This is the inboard half of a right-angle gearbox for a robot car's wheel; a cover closes it. Datum: output axis on the parting plane, x toward the nose, z into this half.

- Output shaft: round, 5.4 mm at z = 10.5, thickening by 0.6° a side toward the parting. It presses with up to 24 N.
- Idler gear on that shaft: radius 9.5, back face at z = 1.2, to be supported.
- Crown gear: radius 7.15, from z = 1.65 to 4.1, on a steel pin 2 × 18 mm at x = −11.25. The pin must stand up during assembly.
- Motor: axis along x at y = z = 0, 20.1 mm round, 15.1 over flats that face ±z, front face at x = −25.8, with a boss 6.1 × 1.6 mm.
- A soft strap, 1 mm thick with a 6.2 mm wide window, pulls rearward at x = −31.7.
- M3 screws at x = −20.5, y = ±8.75.
- Two tapping screws 1.7 × 14 mm from the cover, reaching z = 6.2.
- Flat outer face at z = 9.4; deck at y = −11.5 or +11.5, depending on the corner of the car.
- 80,000 a year, in a tool without side parts.

One moulding has to hold motor, pin and shaft in line, so bearings and seats are part of it. ABS is stiff and holds its size; the case walls are 1.3 mm with 0.6° of draft, and everything opens along z.

A boss carries the shaft in a bore 8.4 mm long, tapered like the journal, with 0.15 mm of play. The boss's end also supports the idler. It is 7.7 mm across where the crown gear passes, 0.2 mm clear, and 8.6 mm at its foot.

The pin stands in a blind socket 4.2 mm deep, 0.03 mm tight. The motor's front boss centres in the rear wall, and a half sleeve 11.2 mm long holds the can. The strap's hook has a window beneath its lip, so the tool reaches it without a slide.

Two dowels at the nose locate the cover, and two pilot holes at the rear take its tapping screws. A drilled lug stands on the nose.

CAD program (CadQuery, mm):

```python
"""Gearbox base. z points into this half, but the gears' levels and the shaft bore's z are given toward the cover."""

import math
import cadquery as cq

FINE_DRAFT = 0.6  # degrees a side
CASE_L, CASE_H, CASE_T = 37, 22.5, 18.8
CASE_WALL = 1.3
NOSE, NOSE_R, CASE_EDGE_R = 11.2, 5, 0.5
ROOM_CORNER_R, FLOOR_R = 0.6, 0.4
REAR = NOSE - CASE_L
FLOOR = CASE_T / 2 - CASE_WALL
SLEEVE_L, SLEEVE_D, SLEEVE_T = 11.2, 22.4, 17.4
SLEEVE_PLAY = 0.2
MOUNT_X, MOUNT_PITCH, MOUNT_HOLE = -20.5, 17.5, 3.15
PINS_MEET = CASE_T / 4  # the corner holes are cored from both sides
CASE_SCREW_AT = (-23.1, 5.7)
CASE_SCREW_PILOT = 1.3
MOUNT_BOSS_D, CASE_SCREW_BOSS_D = 5.2, 5
CORING_AT, CORING_D, CORING_DEPTH = (-24, 9.3), 1.6, 4.5
DOWEL_AT = (8.2, 8.2)
DOWEL_D = 1.6
DOWEL_L = 2
DOWEL_BOSS_D = 3.6
LUG_L, LUG_W, LUG_T, LUG_HOLE = 5, 5, 2.8, 2.2
SHAFT_RING_D, SHAFT_RING_H = 7.6, 0.3
HOOK_X, HOOK_W, HOOK_H, HOOK_LIP, HOOK_BACK, HOOK_RAMP = -31.7, 5, 2, 0.8, 0.8, 2.6
HOOK_WINDOW = (1.8, 5.6)
BOSS_D, BOSS_FOOT_D, BOSS_FOOT_Z = 7.7, 8.6, 4.8  # carries the output shaft and the idler
PIN_D = 2
PIN_BOSS_D = 4.6
PIN_FOOT = 8.4
PIN_PRESS = 0.03  # only stands the pin up for assembly; two blind sockets keep it
CLEARANCE, END_PLAY, LEAD_IN = 0.2, 0.1, 0.3
JOURNAL_PLAY = 0.15
MODULE = 0.5
CROWN_PINION, IDLER_WHEEL = (9, 0.2), (36, -0.2)
PIN_X = -MODULE * (CROWN_PINION[0] + IDLER_WHEEL[0]) / 2
CROWN_Z = (-4.1, -2.75, -1.65, 2.9)  # web, roots, tips, end of its pinion
IDLER_Z = (-1.2, 0.6, 4.9)  # wheel, pinion, its end
SHAFT_D = 5.4
SHAFT_L = 36.8
SHAFT_FLAT_L = 7.9
CAN_D = 20.1
CAN_AF = 15.1
CAN_BOSS_D = 6.1
CAN_BOSS_L = 1.6
STRAP_T = 1
WHEEL_SEAT = SHAFT_L / 2 - SHAFT_FLAT_L


def slope(degrees):
    return math.tan(math.radians(degrees))


def both_ends(point):
    x, y = point
    return [(x, -y), (x, y)]


def at_both_ends(point, solid):
    return cq.Workplane().pushPoints(both_ends(point)).eachpoint(lambda loc: solid.moved(loc))


def flatted(diameter, across_flats):
    """A circle with two flats, which face +y and -y."""
    return cq.Sketch().circle(diameter / 2).rect(diameter + 1, across_flats, mode="i")


def core_pin(diameter, tip, root):
    """The room of a drafted pin along z, which has this diameter at its tip."""
    length = abs(root - tip)
    return cq.Solid.makeCone(
        diameter / 2,
        diameter / 2 + length * slope(FINE_DRAFT),
        length,
        cq.Vector(0, 0, tip),
        cq.Vector(0, 0, root - tip),
    )


def lead_in(diameter, z, way):
    """The chamfer at the mouth of a bore that opens at z, toward +z (way 1) or -z (way -1)."""
    return cq.Solid.makeCone(
        diameter / 2 + LEAD_IN, diameter / 2 - LEAD_IN, 2 * LEAD_IN, cq.Vector(0, 0, z), cq.Vector(0, 0, -way)
    )


def shaft_bore_d(z):
    """A running bore for the output shaft's long journal, which thickens toward its gear by the draft."""
    return SHAFT_D + JOURNAL_PLAY + 2 * (WHEEL_SEAT + z) * slope(FINE_DRAFT)


def shaft_bore(low, high):
    """The shaft enters at the high end."""
    return cq.Workplane(obj=core_pin(shaft_bore_d(low), low, high)).union(
        cq.Workplane(obj=lead_in(shaft_bore_d(high), high, 1))
    )


def leaning_end(x, lean):
    """All that lies behind a face which starts at x on the parting and leans forward by that angle."""
    return (
        cq.Workplane("XZ")
        .polyline([(x, 0), (x + CASE_T * slope(lean), CASE_T), (x - CASE_L, CASE_T), (x - CASE_L, 0)])
        .close()
        .extrude(CASE_H, both=True)
    )


def gear_room():
    plan = (
        cq.Sketch()
        .push([(NOSE - CASE_L / 2, 0)])
        .rect(CASE_L - 2 * CASE_WALL, CASE_H - 2 * CASE_WALL)
    )
    for at, boss in (
        (DOWEL_AT, DOWEL_BOSS_D),
        ((MOUNT_X, MOUNT_PITCH / 2), MOUNT_BOSS_D),
        (CASE_SCREW_AT, CASE_SCREW_BOSS_D),
    ):
        plan = plan.push(both_ends(at)).circle(boss / 2, mode="s")
    plan = (
        plan.push(both_ends((NOSE, CASE_H / 2)))  # the corners behind the bosses are solid
        .rect(NOSE_R + CASE_WALL, NOSE_R + CASE_WALL, mode="s")
        .push(both_ends((REAR, MOUNT_PITCH / 2)))
        .rect(2 * (MOUNT_X - REAR), NOSE_R, mode="s")
        .clean()
        .reset()
        .vertices()
        .fillet(ROOM_CORNER_R)
        .reset()
    )
    return (
        cq.Workplane()
        .placeSketch(plan)
        .extrude(FLOOR, taper=FINE_DRAFT)
        .faces(">Z")
        .edges()
        .fillet(FLOOR_R)
    )


def motor_cradle(front):
    """The room for the can, from x = front out through the sleeve's mouth."""
    return (
        cq.Workplane("YZ", origin=(front, 0, 0))
        .placeSketch(flatted(CAN_D + SLEEVE_PLAY, CAN_AF + SLEEVE_PLAY))
        .extrude(-2 * SLEEVE_L)
    )


def gearbox_half():
    """What base and cover share: gear room, motor sleeve, strap hook and mounting holes. The open side is on z = 0."""
    flat = SLEEVE_T / 2
    cradle = motor_cradle(REAR + CASE_WALL).intersect(
        leaning_end(REAR + CAN_AF / 2 * slope(FINE_DRAFT), -FINE_DRAFT)
    )
    sleeve_end = leaning_end(REAR - SLEEVE_L, FINE_DRAFT)

    plan = cq.Sketch().rect(CASE_L, CASE_H).vertices(">X").fillet(NOSE_R).reset()
    half = (
        cq.Workplane(origin=(NOSE - CASE_L / 2, 0, 0))
        .placeSketch(plan)
        .extrude(CASE_T / 2, taper=FINE_DRAFT)
        .faces(">Z")
        .edges("not <X")
        .fillet(CASE_EDGE_R)
    )

    # motor sleeve
    section = flatted(SLEEVE_D, SLEEVE_T).push([(0, CASE_T / 2)]).rect(CASE_H, CASE_T, mode="i").reset()
    sleeve = (
        cq.Workplane("YZ", origin=(REAR + CASE_WALL / 2, 0, 0))
        .placeSketch(section)
        .extrude(-SLEEVE_L - CASE_WALL)
    )
    half = half.union(sleeve).cut(sleeve_end).cut(cradle).cut(gear_room())
    # centres the motor's front boss
    half = half.cut(
        cq.Workplane("YZ", origin=(REAR, 0, 0))
        .circle((CAN_BOSS_D + END_PLAY) / 2)
        .extrude(CAN_BOSS_L + CLEARANCE, both=True)
    )

    # strap hook, with a ramp behind it
    under, top = flat + STRAP_T + END_PLAY, flat + HOOK_H
    hook = (
        cq.Workplane("XZ")
        .polyline(
            [
                (HOOK_X - HOOK_RAMP, flat),
                (HOOK_X, flat),
                (HOOK_X, under),
                (HOOK_X + HOOK_LIP, under),
                (HOOK_X + HOOK_LIP, top),
                (HOOK_X - HOOK_BACK, top),
            ]
        )
        .close()
        .extrude(HOOK_W / 2, both=True)
    )
    # the core reaches the hook's lip through this window
    window = cq.Workplane(origin=(HOOK_X + HOOK_WINDOW[0] / 2, 0, flat)).rect(*HOOK_WINDOW).extrude(-CASE_WALL)
    half = half.union(hook).cut(window)

    for root in (0, CASE_T / 2):
        half = half.cut(at_both_ends((MOUNT_X, MOUNT_PITCH / 2), core_pin(MOUNT_HOLE, PINS_MEET, root)))
    ring = cq.Workplane(origin=(0, 0, CASE_T / 2)).circle(SHAFT_RING_D / 2).extrude(SHAFT_RING_H)
    return half.union(ring)


boss_top, pin_boss_top = END_PLAY - IDLER_Z[0], END_PLAY - CROWN_Z[0]
base = gearbox_half()
# The shaft's boss is slim where the crown gear passes it.
for x, diameter, top in (
    (0, BOSS_D, boss_top),
    (0, BOSS_FOOT_D, BOSS_FOOT_Z),
    (PIN_X, PIN_BOSS_D, pin_boss_top),
):
    base = base.union(cq.Workplane(obj=core_pin(diameter, top, FLOOR)).translate((x, 0, 0)))
base = base.cut(shaft_bore(-CASE_T / 2 - SHAFT_RING_H, -boss_top).rotate((0, 0, 0), (1, 0, 0), 180))
base = base.cut(
    cq.Workplane(origin=(PIN_X, 0, pin_boss_top)).circle((PIN_D - PIN_PRESS) / 2).extrude(PIN_FOOT - pin_boss_top)
)
base = base.cut(cq.Workplane(obj=lead_in(PIN_D, pin_boss_top, -1)).translate((PIN_X, 0, 0)))
base = base.cut(at_both_ends(CORING_AT, core_pin(CORING_D, CASE_T / 2 - CORING_DEPTH, CASE_T / 2)))

# nose lug; its root keys into the cover
lug = (
    cq.Workplane(origin=(NOSE - CASE_WALL, 0, 0))
    .box(LUG_L + CASE_WALL, LUG_W, LUG_T, centered=(False, True, True))
    .faces(">X")
    .edges("|Z")
    .fillet(CASE_EDGE_R)
    .faces(">Z")
    .workplane(origin=(NOSE + LUG_L / 2, 0, 0))
    .hole(LUG_HOLE)
)
base = base.union(lug)

dowels = cq.Workplane().pushPoints(both_ends(DOWEL_AT)).circle(DOWEL_D / 2).extrude(-DOWEL_L)
base = base.union(dowels).edges("<Z").chamfer(LEAD_IN)
for root in (0, CASE_T / 2):
    base = base.cut(at_both_ends(CASE_SCREW_AT, core_pin(CASE_SCREW_PILOT, PINS_MEET, root)))

result = base
```
